A hand press works inside a vertical barrel, 40 mm in diameter, and this part ties that barrel to the rest of a welded stand. Heights are from the top of the base plate, distances from the barrel's axis. The barrel is at full diameter from 53 mm up to 134 mm. On the other side stands an upright plate 113 mm high; its face is 73.4 mm away and 14° off square to the line between them. The base has a slot 24.2 × 8.2 mm, 10 mm deep, along that line and centred 46.2 mm away. Pressing pulls the barrel up with 4 kN. Under the barrel the user slides a loose anvil, 16 mm high, whose end reaches 23 mm towards this part. It must go in freely. Expect oil and damp; 3,000 a year are wanted.

The gap between barrel and upright sets the width, and the pull of 4 kN, off to one side, bends the part. A plate on edge suits it: 8 mm S355 to match the slot, laser-cut, 113 mm high like the upright, and welded on three sides.

It is 52.4 mm wide where it meets the barrel, which gives a 60 mm seam. Straight down from there, its edge would stand 20 mm from the axis and block the anvil. So below 50 mm it slopes back by 9 mm at the foot. At the anvil's top the edge is 26 mm away, 3 mm clear.

The foot, 43.4 mm wide, is then the weakest section: 4,000 N × 50.7 mm over 2,516 mm³ is 81 MPa, and the direct pull adds 12 MPa.

The far end is cut square. Against the slanted upright it touches along one edge and opens to 2 mm at the other, which the weld fills. A tab, 24 mm wide and 5 mm deep, locates the plate in the base.

The model, in CadQuery:

```python
"""Arm, drawn lying flat: y is the height above the base plate's top.

x runs from the upright's end towards the barrel, whose axis is at x = 72.4.
"""

from math import cos, radians, sin, tan
import cadquery as cq

BASE_T = 10
PUNCH_X = 48
SPINNER_X, SPINNER_Y = -35, 1.5
SPINNER_TURN, BREAKER_TURN = 26, 12  # clockwise in plan
PLATE_T, PLATE_H, KNEE_H, CUTBACK = 8, 113, 50, 9
FOOT_TAB = 24
BARREL_D = 40
SKEW = radians(SPINNER_TURN - BREAKER_TURN)
REACH = (PUNCH_X - SPINNER_X) * cos(radians(SPINNER_TURN)) + SPINNER_Y * sin(radians(SPINNER_TURN))
ARM_W = (REACH - PLATE_T / 2) / cos(SKEW) - PLATE_T / 2 * tan(SKEW) - BARREL_D / 2

plate = (
    cq.Workplane("XY")
    .polyline([(0, 0), (ARM_W - CUTBACK, 0), (ARM_W, KNEE_H), (ARM_W, PLATE_H), (0, PLATE_H)])
    .close()
    .extrude(PLATE_T)
    .moveTo(ARM_W / 2, 0)
    .rect(FOOT_TAB, BASE_T)
    .extrude(PLATE_T)
)

result = plate
```
